Inside a robot's shoulder, loose cables hang beside the spinning input of a reducer and must never touch it. The input flange, 54 mm across, reaches 11 mm from the reducer's back, and its screw heads reach 15 mm, within a 52 mm circle. The shaft with this flange goes in, and is screwed down, only after the guard is in place, so the way to it has to be open first and shut afterwards. The reducer's back has three M3 threads, 6 mm deep, on a 71 mm circle; the cables begin 26 mm from it. The guard stands still, and carries only the push of the cables. 300 a year.

A round wall with a removable end does both jobs. The 56 mm bore lets the 54 mm flange pass with 1 mm all round. After the screws are tightened, a bought sealing cap closes the end.

The guard is turned from 6061-T6 tube, which wastes less metal than bar, and then drilled. Its wall is 3.5 mm. At the outer end the bore steps to 58 mm for a depth of 7 mm, so the cap is pressed in against a stop and can't travel on to the spinning flange. With a length of 19.5 mm and a cap 2 mm thick, 2.5 mm stays free over the screw heads, and 6.5 mm to the cables. A flange 80 mm across and 3 mm thick has three 3.4 mm holes; M3 × 8 screws then reach 5 mm into the threads. The outer edge has a 1 mm chamfer, since cables may rub there.

The part in CadQuery (millimetres):

```python
"""J2 input guard."""

import cadquery as cq

LEAD = 0.5  # lead-in chamfer of seats and spigots
CLEAR = {3: 3.4, 4: 4.5, 5: 5.5, 6: 6.6}
GUARD_OD, GUARD_BORE, GUARD_L, GUARD_FLANGE, GUARD_PCD, GUARD_CAP = 63, 56, 19.5, (80, 3), 71, (58, 7)  # shuts the J2 input's spinning flange off from the harness

# z = 0 lies on the back of the reducer; the end cap is pressed against the step in the bore.
(flange, t), (seat, deep) = GUARD_FLANGE, GUARD_CAP

guard = (
    cq.Workplane("XY")
    .circle(flange / 2)
    .extrude(t)
    .edges("%CIRCLE")
    .chamfer(LEAD)
    .faces(">Z")
    .workplane()
    .circle(GUARD_OD / 2)
    .extrude(GUARD_L - t)
    .faces(">Z")
    .edges()
    .chamfer(1)
    .faces(">Z")
    .workplane()
    .cboreHole(GUARD_BORE, seat, deep)
)

guard = guard.faces("<Z").edges(cq.selectors.RadiusNthSelector(0)).chamfer(LEAD)
guard = guard.faces(">Z").edges(cq.selectors.RadiusNthSelector(0)).chamfer(LEAD)

# screw holes
guard = guard.cut(
    cq.Workplane("XY")
    .polarArray(GUARD_PCD / 2, 0, 360, 3)
    .circle(CLEAR[3] / 2)
    .extrude(t)
)

result = guard
```
